Four of these pieces form most of a toy rover's side walls; a child pushes them together. Datum: the frame's centre, x towards the rails, y across.

- At x = 25, y = ±20, two pins of 7.62 mm enter along x, 6.9 mm deep; the 8.2 mm flange round each pin's middle enters 0.6 mm.
- At x = −25.1, y = ±20, join a post with 7.6 mm holes along x. Use at most half its 9.8 mm depth.
- At x = −20, y = ±20, carry a 7.35 mm axle that turns along the thickness.
- At x = 20, y = 0, take a 7.62 mm peg, 4.9 mm long.
- Let a 9.8 mm square bar pass through at x = 10, y = 0.
- Offer further 7.6 mm pin holes at 10 mm pitch around the edge.
- Stay within 50 × 50 × 10 mm, apart from what enters the post.
- Joints see a 30 N push; one frame may lift the whole 8 N rover.
- Indoor use; 120,000 a year.

A ring of holes with an open middle meets both needs: pins all round, and room for the crossing bar. The frame is 49.8 mm square and 9.8 mm thick, 0.2 mm under the grid, so neighbours do not jam. The opening is 30.2 mm.

It is moulded in ABS, which is tough enough for repeated pushing. The tool parts at half thickness with 1° of draft, and a slide at each end forms the pegs and end holes. The 7.2 mm end holes leave 0.3 mm beyond the pins. They take up two corners, so 14 of the 16 edge places have through holes.

The two pegs are 4.9 mm long, half the post's depth, and 7.62 mm across, with small crush ribs. The holes are 7.6 mm, which leaves the turning axle 0.25 mm of play. Three-cornered pockets between the holes, 4.2 mm deep from each face, thin the thick spots to a 1.4 mm web. Beside the end holes, at x = 20, y = ±15, the pockets are only 1.6 mm deep: at 4.2 mm the outer ones would cut 0.13 mm into the end holes, and the tool's pocket cores would strike the slide's. This leaves a wall of at least 0.7 mm to the end holes, and a 6.6 mm web at these two places.

The part in build123d (millimetres):

```python
"""Square frame."""

import math
from functools import cache
from build123d import *

PITCH = 10
BAR = 9.8
DRAFT, BOX_DRAFT = 1, 0.6
HOLE, MOUTH, MOUTH_DEPTH, LEAD_IN = 7.6, 8.4, 0.6, 0.3
FRAME_SOCKET = 7.2
CORE_HOLE = 5.2
PRESS_D = 7.62
PEG = 4.9
HOLE_LAND, LAND = 2, 2.9  # depth from which a pin hole grips; length of a peg's land
BARB = 0.05  # two short crush ribs on each pin stand this far over the bore, 0.1 across the pair, and keep a loose fit tight
POCKET_DEPTH = 4.2
END_POCKET = 1.6  # depth beside an end hole, which a deeper pocket would break into
X, Y, Z = Vector(1, 0, 0), Vector(0, 1, 0), Vector(0, 0, 1)
CUT = Mode.SUBTRACT


def at(x, y, z, along=X, up=Z):
    return Location(Plane((x, y, z), along, up))


def turned(*points):
    """The solid that an outline of (radius, height) sweeps about z."""
    with BuildPart() as solid:
        with BuildSketch(Plane.XZ):
            Polygon(*points, align=None)
        revolve(axis=Axis.Z)
    return solid.part


HOLE_MOUTH = [(MOUTH / 2 - 0.02, MOUTH_DEPTH), (HOLE / 2 + 0.08, MOUTH_DEPTH), (HOLE / 2 + 0.02, 1), (HOLE / 2, HOLE_LAND)]  # radius and depth


@cache
def socket(depth, reach=0.5):
    """A blind pin hole, from its counterbored mouth at z = 0 down to depth."""
    return turned((0, reach), (MOUTH / 2, reach), (MOUTH / 2, 0.1), *[(r, -z) for r, z in HOLE_MOUTH], (HOLE / 2, -depth), (0, -depth))


@cache
def pin_hole(thick=BAR):
    """A plain pin hole with a mouth in both faces."""
    line = HOLE_MOUTH if thick == BAR else HOLE_MOUTH[:2] + [(HOLE / 2, 1.1)]
    half = [(0, thick / 2 + 0.1), (MOUTH / 2, thick / 2 + 0.1), *[(r, thick / 2 - z) for r, z in line]]
    return turned(*[(r, -z) for r, z in half], *half[::-1])


@cache
def barbs(hole=HOLE):
    """Two opposite crush ribs for a tip at z = 0 that points up."""
    r = hole / 2
    with BuildPart() as pair:
        add(turned((r - 0.4, -0.95), (r - 0.02, -0.95), (r + BARB, -0.58), (r - 0.02, -0.28), (r - 0.4, -0.28)), rotation=(0, 0, 90))
        Box(2 * hole, 0.4 * hole, 2, mode=Mode.INTERSECT)
    return pair.part


def barbed(pin, up=None, down=None, hole=HOLE):
    """Adds crush ribs for a tip that goes in upward as far as z = up, and for one that goes in downward."""
    with BuildPart() as part:
        add(pin)
        with Locations(*[at(0, 0, z, up=way) for z, way in ((up, Z), (down, -Z)) if z is not None]):
            add(barbs(hole))
    return part.part


@cache
def peg(length=PEG, d=PRESS_D, root=0.3, taper=BOX_DRAFT, plain=False):
    """A hollow peg that stands on z = 0: a drafted root, then the land; a long one tapers from there to its tip."""
    r, bore, slope = d / 2, CORE_HOLE / 2, math.tan(math.radians(taper)) * (length > PEG)
    land = r + slope * LAND / 2
    tip = land - slope * (length - PEG + LAND)
    body = turned((0, -root), (r + 0.05, -root), (land, PEG - LEAD_IN - LAND), (tip, length - LEAD_IN), (tip - LEAD_IN, length), (bore, length), (peg_floor(length), 0), (0, 0))
    return body if plain or d != PRESS_D else barbed(body, PEG)


def peg_floor(length):
    return CORE_HOLE / 2 - length * math.tan(math.radians(1.5))


def recess(outline, thick, depth):
    """A drafted recess of this outline in both faces of the frame."""
    with BuildPart() as cores:
        with BuildSketch(Plane.XY.offset(thick / 2)):
            add(outline)
        extrude(amount=-depth, taper=1.5)
        mirror(about=Plane.XY)
    return cores.part


@cache
def pocket_pair(thick, depth=POCKET_DEPTH):
    """The three-cornered pockets between two neighbouring holes."""
    with BuildSketch() as pair:
        Polygon((-1.6, 3.85), (0, 1.7), (1.6, 3.85), align=None)
        mirror(about=Plane.XZ)
    return recess(pair.sketch, thick, depth if thick == BAR else 1.6)


def rod_places(pattern):
    return [(i - (len(pattern) - 1) / 2) * PITCH for i in range(len(pattern))]


def frame_corners(cells, end_holes=2):
    """The faces that carry a frame's two pegs, and those with its end holes."""
    half = (cells - 1) * PITCH / 2 + BAR / 2
    return [at(-half, y, 0, Y, -X) for y in (-2 * PITCH, 2 * PITCH)], [at(half, y, 0, Y, X) for y in (-2 * PITCH, 2 * PITCH)[:end_holes]]


cells = 5
end_holes = 2

xs, ys = rod_places("z" * cells), rod_places("zzzzz")
holes = [(x, y) for x in xs for y in ys if x in (xs[0], xs[-1]) or y in (ys[0], ys[-1])]
webs = [Pos(x + PITCH / 2, y) for x in xs[:-1] for y in (ys[0], ys[-1])] + [Pos(x, y + PITCH / 2) * Rot(0, 0, 90) for x in (xs[0], xs[-1]) for y in ys[:-1] if x == xs[0] or y in ys[1:-2]]
end_webs = [Pos(xs[-1], y + PITCH / 2) * Rot(0, 0, 90) for y in (ys[0], ys[-2])]  # beside the end holes
pegs, sockets = frame_corners(cells, end_holes)
blind = [(xs[-1], y) for y in (ys[0], ys[-1])[:end_holes]]
with BuildPart() as part:
    with BuildSketch():
        Rectangle(2 * xs[-1] + BAR, 2 * ys[-1] + BAR)
    extrude(amount=BAR / 2, both=True, taper=DRAFT)
    with BuildSketch():
        Rectangle(2 * xs[-1] - BAR, 2 * ys[-1] - BAR)
    extrude(amount=BAR / 2, both=True, taper=-DRAFT, mode=CUT)
    with Locations(*pegs):
        add(peg())
    with Locations(*[place for place in holes if place not in blind]):
        add(pin_hole(), mode=CUT)
    with Locations(*sockets):
        add(socket(FRAME_SOCKET), mode=CUT)
    with Locations(*webs):
        add(pocket_pair(BAR), mode=CUT)
    with Locations(*end_webs):
        add(pocket_pair(BAR, END_POCKET), mode=CUT)

result = part.part
```
